- Top of a drone motor's turning bell: ties magnet ring, shaft and propeller together.
- Datum: shaft axis; z = 0 on the upper bearing's inner ring, up positive.
- Shaft: 15.04 mm, with a 22 mm head, 3 mm high, whose underside is at z = 12.
- Magnet ring: 109.04 mm bore, 116 mm outside, top edge at z = 2, glued. It turns 0.5 mm clear of the stator.
- Stator coils: reach radius 48 mm and z = 2, and need cooling air.
- Propeller plate: flat at z = 16, four M6 screws at (±20, ±20).
- Loads: 270 N of lift and 16 N m, at up to 2,180 rpm.
- Dust and spray mist. 80,000 a year.

With 0.5 mm between magnets and stator, the ring must run true to the shaft. I die-cast the cap in A380, then cut the shaft's bore and the spigot for the ring in one set-up, so they share an axis whatever the casting does.

The shaft is pressed into a hub 12 mm long. Its head lies on top of the hub, so lift pulls the cap against the head and doesn't rest on the press fit. Four 12 mm posts bring the propeller plate up to z = 16, clear of that head, and short ribs tie them to the hub.

The disc is 2.4 mm thick. Twelve windows over the coils let air through, and twelve ribs between them stiffen the disc and stir the air; they pass 1 mm above the coils. Outside the ring the disc runs on to a ribbed rim of 150 mm. That does little for the coils' air, as the ring shuts it off from them; it throws spray off 17 mm outside the ring.

The model, in FreeCAD:

```python
"""Bell cap. Heights here are 88 mm more than in the brief: the upper bearing's inner ring lies at z = 88."""

import FreeCAD as App
import Part
from FreeCAD import Vector
from math import radians, sin, tan

Z = Vector(0, 0, 1)


def rect(x0, x1, y0, y1):
    return [(x0, y0), (x1, y0), (x1, y1), (x0, y1)]


TOWER_TOP = 88
BEARING = (15, 32, 9)
BELL_BORE = 109
BELL_TOP = 90
RIM_D, RIM_LOW, CAP_TOP, CAP_WALL, HUB_TOP = 150, 84, 96, 2.4, 100
CLAMP_Z = 104
CLAMP_POSTS = [(20, 20), (-20, 20), (20, -20), (-20, -20)]


def blended(points, radii):
    """A closed line through points in space, each corner rounded to its radius."""
    corners = []
    for k, (p, r) in enumerate(zip(points, radii)):
        if r:
            a = (points[k - 1] - p).normalize()
            b = (points[(k + 1) % len(points)] - p).normalize()
            half = a.getAngle(b) / 2
            middle = (a + b).normalize()
            corners.append((p + a * (r / tan(half)), p + middle * (r / sin(half) - r), p + b * (r / tan(half))))
        else:
            corners.append((p,))
    edges = []
    for here, onward in zip(corners, corners[1:] + corners[:1]):
        if len(here) == 3:
            edges.append(Part.Arc(*here).toShape())
        if (onward[0] - here[-1]).Length > 1e-6:
            edges.append(Part.LineSegment(here[-1], onward[0]).toShape())
    return Part.Wire(edges)


def corner_radii(points):
    return [p[2] if len(p) > 2 else 0 for p in points]


def outline(points, z):
    return blended([Vector(p[0], p[1], z) for p in points], corner_radii(points))


def inset(points, by):
    """The same convex, counterclockwise outline, moved inward."""
    flat = [Vector(p[0], p[1], 0) for p in points]
    out = []
    for k, (p, r) in enumerate(zip(flat, corner_radii(points))):
        a = (p - flat[k - 1]).normalize()
        b = (flat[(k + 1) % len(flat)] - p).normalize()
        q = p + Z.cross(a + b) * (by / (1 + a.dot(b)))
        out.append((q.x, q.y, r - by if r else 0))
    return out


def lean(height, draft):
    return abs(height) * tan(radians(draft))


def straight(face):
    return all(abs(e.Length - (e.Vertexes[-1].Point - e.Vertexes[0].Point).Length) < 1e-6 for e in face.Edges)


def ruled(sections):
    """A solid with straight flanks from section to section."""
    faces = []
    for face in Part.makeLoft(sections, True, True).Faces:
        if straight(face):
            points = [v.Point for v in face.OuterWire.OrderedVertexes]
            face = Part.Face(Part.makePolygon(points + points[:1]))
        faces.append(face)
    return Part.Solid(Part.Shell(faces))


def prism(points, z0, z1, draft=0):
    """An outline at z0 drawn out to z1, narrowing by the draft."""
    if draft:
        return ruled([outline(points, z0), outline(inset(points, lean(z1 - z0, draft)), z1)])
    return Part.Face(outline(points, z0)).extrude(Z * (z1 - z0))


def polar(shape, count, start=0):
    return [shape.rotated(Vector(0, 0, 0), Z, start + k * 360 / count) for k in range(count)]


SPIGOT_LOW = BELL_TOP - 2.6

# The top of the bell: a vented disc whose ribs stir the air over the windings, with a rim outside the magnet ring.
under, spigot, rim, bore = CAP_TOP - CAP_WALL, BELL_BORE / 2, RIM_D / 2, BEARING[0] / 2
profile = [(bore, TOWER_TOP), (10.2, TOWER_TOP), (12, under, 1), (51, under, 1), (51.4, SPIGOT_LOW), (spigot, SPIGOT_LOW), (spigot, BELL_TOP), (56.6, BELL_TOP),
           (56.8, under, 1), (rim - 5, under, 2), (rim - 2.3, under - 3, 2), (rim - 2, RIM_LOW), (rim, RIM_LOW), (rim - 0.3, CAP_TOP - 4.4, 3), (rim - 4, CAP_TOP, 3),
           (12.3, CAP_TOP, 1), (12, HUB_TOP), (bore, HUB_TOP)]
section = Part.Face(blended([Vector(p[0], 0, p[1]) for p in profile], corner_radii(profile)))
# turned so that the seam runs behind the ribs
disc = section.revolve(Vector(0, 0, 0), Z, 360).rotated(Vector(0, 0, 0), Z, 45)

# land for the gate, with a point where it touches the rim's edge
added = [prism([(rim - 1, -6.5), (rim, -6.5), (rim, 0), (rim, 6.5), (rim - 1, 6.5)], RIM_LOW, RIM_LOW + 2.9)]
post_h = CLAMP_Z - CAP_TOP
added += [Part.makeCone(6 + lean(post_h, 3), 6, post_h, Vector(x, y, CAP_TOP)) for x, y in CLAMP_POSTS]
added += polar(prism(rect(11, 24, -2, 2), CAP_TOP, HUB_TOP - 0.5, 3), 4, 45)
added += polar(prism(rect(11, 51.5, -1.3, 1.3), under, under - 2.6, 3), 12, 15)
added += polar(prism(rect(59.5, rim - 1.4, -1.1, 1.1), under - 1.6, RIM_LOW + 1, 2), 12, 15)
added += polar(prism(rect(59.5, rim - 3, -1.1, 1.1), under - 1.6, under, -2), 12, 15)
cap = disc.fuse(added).removeSplitter()

vent = prism([(37, -5, 2.5), (48.5, -8, 2.5), (48.5, 8, 2.5), (37, 5, 2.5)], under, CAP_TOP, -3)
cap = cap.cut(polar(vent, 12))

# M6 through the posts; threads stand at the major diameter
cap = cap.cut([Part.makeCylinder(6 / 2, CLAMP_Z - TOWER_TOP, Vector(x, y, TOWER_TOP)) for x, y in CLAMP_POSTS])

result = cap
Part.show(result)
```
